A slewing lifting arm is gripped between two upright plates on a turning head. Design the plate; 400 a year. Positions are ahead of the slewing axis, then above the head plate's top.

- It is welded to a round head plate, 250 mm across, and stands 38.3 mm to one side of the axis.
- Four M12 bolts clamp the arm's lugs to it, at 101 and 201 mm ahead, 436 and 592 mm up. They rely on friction.
- Four cross bars take M10 screws, at 101 and 201 mm ahead, 169 and 374 mm up.
- A brace bears on its front edge, 222 mm ahead, centred 55 mm up.
- It closes one side of a cable room that runs from 62 mm behind to 222 mm ahead, 156 mm high.
- One plate's share of the tilting moment is at most 3.4 kN m. With the arm folded sideways, it also sees 37 kN along its height.

The plate has two jobs, so it gets an L-shaped outline: a long, low foot that shuts the cable room, and a narrower upright that holds the arm. The foot is 284 mm long and 159 mm high, just over the room. The upright is 142 mm wide, centred on the bolt rows.

I use 12.7 mm S355, laser-cut. If the brace is ignored, the upright carries the whole 3.4 kN m. Through two 13 mm bolt holes its section modulus is 31,000 mm³, which gives 110 MPa. The sideways case adds 37 kN / (116 × 12.7 mm) = 25 MPa.

A 15 mm radius eases the inner corner where upright meets foot. Cut edges get a 0.5 mm chamfer on both faces, since hands meet them. The bolt holes are plain 13 mm clearance holes because friction carries the joint; the faces round them stay blasted and unpainted.

CAD program (build123d, mm):

```python
"""Mast plate, drawn lying flat: x runs ahead from the slewing axis, and y up from the head plate's top.

Heights such as ARM_Z and MAST_TOP are from the floor; MAST_Z is the head plate's top.
"""

from build123d import *

PLATE_13 = 12.7
CLEAR = {2: 2.4, 3: 3.4, 4: 4.5, 5: 5.5, 6: 6.6, 8: 9, 10: 11, 12: 13, 16: 18}  # ISO 273
EDGE_BREAK = 0.5  # on the cut edges of plates that a hand meets
ARM_Z = 2600  # centre line of the inner arm
RING_Z = 2010
RING_H = 50
RING_STEP = 5
HEAD_Z = RING_Z + RING_H + RING_STEP
HEAD_T = 21
MAST_Z = HEAD_Z + HEAD_T
MAST_FRONT, MAST_BACK, MAST_TOP, FOOT_BACK, FOOT_TOP = 222, 80, 2828, -62, 2245
MAST_CORNER = 6
MAST_KNEE = 15
MAST_T = PLATE_13  # 8 mm fillet welds run all round each plate where it stands on the head plate, but for a gap on the inner side, beside the head plate's 75 mm middle hole
MAST_ROWS = (101, 201)
SPACER_SCREW = 10
SPACER_LEVELS = (2255, 2460)
ARM_H = 120.65
CLAMP_BOLT = 12
LUG_EYE = 17.5


def break_edges(plate):
    """Chamfers a blank's outline and openings on both faces."""
    faces = plate.faces().sort_by(Axis.Z)
    chamfer(faces[0].edges() + faces[-1].edges(), EDGE_BREAK)


CLAMP_HOLES = [(y, ARM_Z + side * (ARM_H / 2 + LUG_EYE)) for y in MAST_ROWS for side in (-1, 1)]
SPACER_HOLES = [(y, z) for y in MAST_ROWS for z in SPACER_LEVELS]

knee, top = FOOT_TOP - MAST_Z, MAST_TOP - MAST_Z
with BuildPart() as plate:
    with BuildSketch() as outline:
        Polygon((FOOT_BACK, 0), (MAST_FRONT, 0), (MAST_FRONT, top), (MAST_BACK, top), (MAST_BACK, knee), (FOOT_BACK, knee), align=None)
        fillet(outline.vertices().group_by(Axis.Y)[-1], MAST_CORNER)
        fillet(outline.vertices().sort_by_distance((MAST_BACK, knee))[0], MAST_KNEE)
    extrude(amount=MAST_T)
    break_edges(plate)
    with Locations(*[(y, z - MAST_Z) for y, z in CLAMP_HOLES]):
        Hole(CLEAR[CLAMP_BOLT] / 2)
    with Locations(*[(y, z - MAST_Z) for y, z in SPACER_HOLES]):
        Hole(CLEAR[SPACER_SCREW] / 2)

result = plate.part
```
